A kiosk's left flank needs an outer skin that one fitter can take off to reach the cables behind it. Take the lower front corner of the skin's field as datum, with x to the rear and z up.

It fills a field 1,520 mm long and 1,789 high. Two steel posts, 40 wide, stand behind it at x = 152 and 1,500. Each has M4 threads in its outer face at z = 114, 634, 1,154 and 1,674. The curved corner skin in front has its outer face 2 mm outside the posts, and yours should lie within 1 mm of flush with it. Five 30 mm square aluminium tubes, 1,300 long, are bonded across its back between the posts, from x = 176 to 1,476, at z = 267, 497, 1,152, 1,437 and 1,722. Two steel rails of the frame, 40 square, join the posts flush with their outer faces at z = 29 and 727.

It bears only its own weight and passing knocks, indoors, and is wiped wet. Fifty are needed each year.

Weight decides the material, since one person lifts this skin. In 2 mm aluminium it weighs 1.52 × 1.789 × 0.002 m³ × 2,680 = 15 kg before its stiffeners; steel of 1.5 mm would be 32. Two millimetres also brings the face flush with the corner.

It is a plain rectangle of 5052-H32, laser cut with its holes and without folds. The bonded tubes do the stiffening, so the edges can stay flat and close up to their neighbours. The lowest tube ends 250 mm above the bottom edge, but there the frame's lower rail takes a push. Only the 130 mm ahead of the front post have neither tube nor rail behind them: a push of 100 N halfway up that edge bends it in by 5 to 10 mm, the more the farther from a screw, at less than half the alloy's yield, so it springs back. At the upper corner, which is free on two sides, the same push bends it at least twice as far and comes near yield.

A sheet as long as its field would touch the corner skin, with nothing left for scatter or paint. So the front edge ends 1 mm short of that skin, which makes the sheet 1,519 mm long.

Eight holes of 5.5 mm match the posts' threads. On M4 screws that leaves 0.75 mm all round for the scatter of a welded frame and for aluminium growing more than steel: 0.3 mm between the posts over 20 K. A button head of 7.6 mm still covers the hole.

CAD program (CadQuery, mm):

```python
"""Left side panel. The origin is the middle of its field's lower edge, on the outer face: x points to the rear, y up and z inward."""

import cadquery as cq

CLEAR = {3: 3.4, 4: 4.5, 5: 5.5, 6: 6.6, 8: 9}
FRONT = -640
CORNER = 360
BACK, COUNTER, PLINTH = 1240, 880, 112  # a pallet truck goes under the floor
CEILING = COUNTER + 1012
CORNER_Y = FRONT + CORNER
SKIN = 2
CORNER_GAP = 1  # between the front edge and the corner skin, for scatter and paint
FLOOR_T = 9
TUBE = 40
HEM = PLINTH - FLOOR_T
CABINET_Y = -150
POST_Y = (CABINET_Y + SKIN + TUBE / 2, BACK - TUBE / 2)
CAP_T = 10
POST_TOP = CEILING - CAP_T
POST_MIDDLE = (POST_TOP + PLINTH) / 2
SIDE_SCREWS_Z = [POST_MIDDLE + (k - 1.5) * 520 for k in range(4)]
SIDE_MIDDLE = (CORNER_Y + BACK) / 2
wide = BACK - CORNER_Y - CORNER_GAP
high = CEILING - HEM
thick = SKIN
holes = [(y - SIDE_MIDDLE, z - HEM) for y in POST_Y for z in SIDE_SCREWS_Z]

result = (
    cq.Workplane("XY")
    .moveTo(CORNER_GAP / 2, high / 2)  # the gap comes off the front edge alone
    .rect(wide, high)
    .pushPoints(holes)
    .circle(CLEAR[5] / 2)
    .extrude(thick)
)
```
